If an oven's temperature control sticks, a limit thermostat (240 °C) and a thermal fuse (280 °C) must cut the heat. They need a mount that brings them the heat of an aluminium spreader on the chamber's side. Distances run backward from an M6 stud through that spreader.

- The spreader ends at 37 mm and the chamber's back at 46 mm.
- Both cut-outs sit behind the chamber and face inward, where a technician reaches them from the rear.
- Thermostat: 19.4 mm wide front to back, 32 mm high, two M3 screws 24 mm apart, one above the other.
- Fuse: 14 mm wide, 36 mm high, one M3 screw in its middle. The two weigh 17 g together.
- Both must follow the spreader closely.
- Insulation starts at 91.5 mm, and 17.5 mm outward from the spreader. A heater clamp lies 28 mm below the stud.
- No paint or plating.
- One per oven, 600 ovens a year.

This part is a heat path first and a bracket second. A flat aluminium bar, 38 mm wide and 5 mm thick, lies on the spreader for 57 mm and runs on behind the chamber. From the spreader's edge to the thermostat's middle is 23 mm, so each watt that flows costs 0.023 / (138 x 0.038 x 0.005) = 0.9 K.

It is laser cut from 5052 sheet, then drilled and tapped. No bend is needed, because the cut-outs screw to the same face that touches the spreader. The 5 mm thickness gives an M3 thread ten turns.

The thermostat sits 60 mm behind the stud, where its edge clears the chamber's back by 4.3 mm. The fuse follows at 80 mm, with 3.3 mm between them. The pad ends at 88 mm, 3.5 mm before the insulation.

The 38 mm width backs the full 36 mm of the fuse and stays 9 mm above the heater clamp. A 6.6 mm hole takes the stud.

The model, in build123d:

```python
"""Limit pad."""

from build123d import *

LIMIT_PAD, LIMIT_ENDS, LIMIT_X, FUSE_X = 5, (-20, 88), 60, 80  # back from the pad's stud
DISC_PITCH = 24
LIMIT_SCREWS = [s * DISC_PITCH / 2 for s in (-1, 1)]
LIMIT_HOLES = [*[(LIMIT_X, y) for y in LIMIT_SCREWS], (FUSE_X, 0)]

with BuildPart() as pad:
    with BuildSketch(), Locations((sum(LIMIT_ENDS) / 2, 0)):
        RectangleRounded(LIMIT_ENDS[1] - LIMIT_ENDS[0], 38, 3)
    extrude(amount=LIMIT_PAD)
    Hole(3.3)
    with Locations(*LIMIT_HOLES):
        Hole(1.5)

result = pad.part
```
